Between a valve's metal body and its moulded end cover, one static seal must enclose both the spool bore and a small breathing duct beside it.

- Groove in the cover: 1.4 mm deep, 1.8 mm wide at the mouth and 1.7 mm at the floor.
- The groove's middle line is a belt round three circles, measured from the bore's axis: radius 13.1 mm at the centre, and radius 2.9 mm at x 11, y -10.7 and at x -11, y 10.7.
- The opposite face is flat, and the cover is screwed down until it touches.
- Inside: pulses of exhaust air with traces of grease. Outside: a dusty hall, -5 to +60 °C.
- Fitted by hand, 20,000 a year.

The groove fixes the path, so what remains is the section and the rubber. A plain rectangle, 1.1 mm wide and 1.75 mm high, follows the middle line.

The height comes from the squeeze: 0.35 mm of 1.75 mm is 20%, enough to take up the flatness of a moulded cover. The width comes from the room. Rubber doesn't shrink when pressed, and 1.1 × 1.75 = 1.9 mm² fills 79% of the groove's 2.45 mm². A seal as wide as the groove would have nowhere to go and would hold the cover off the body.

The rectangle has no top or bottom and the path is symmetrical, so the fitter can't put it in wrongly. Nitrile stands the grease and the temperatures. The seal is pressed in a simple two-plate mould.

The model, in OpenSCAD:

```openscad
// Cover seal.

$fn = 96;

DUCT_Y = -10.7;
DUCT_X = 11;
DIAMOND_R = 11.3;
DIAMOND_TIP = 1.1;
DIAMOND_LIP = 0.9;
GASKET_GROOVE_W = 1.8;
GASKET_W = 1.1;
GASKET_H = 1.75;

// The rounded diamond round the bore and the vent; it fits either way up
module diamond(grow) {
    hull() {
        circle(r = DIAMOND_R + grow, $fn = 192);
        for (side = [-1, 1])
            translate(side * [DUCT_X, DUCT_Y])
                circle(r = DIAMOND_TIP + grow);
    }
}

// A band on the middle line of the cover seal
module diamond_ring(width, height) {
    middle = DIAMOND_LIP + GASKET_GROOVE_W / 2;
    linear_extrude(height)
        difference() {
            diamond(middle + width / 2);
            diamond(middle - width / 2);
        }
}

diamond_ring(GASKET_W, GASKET_H);
```
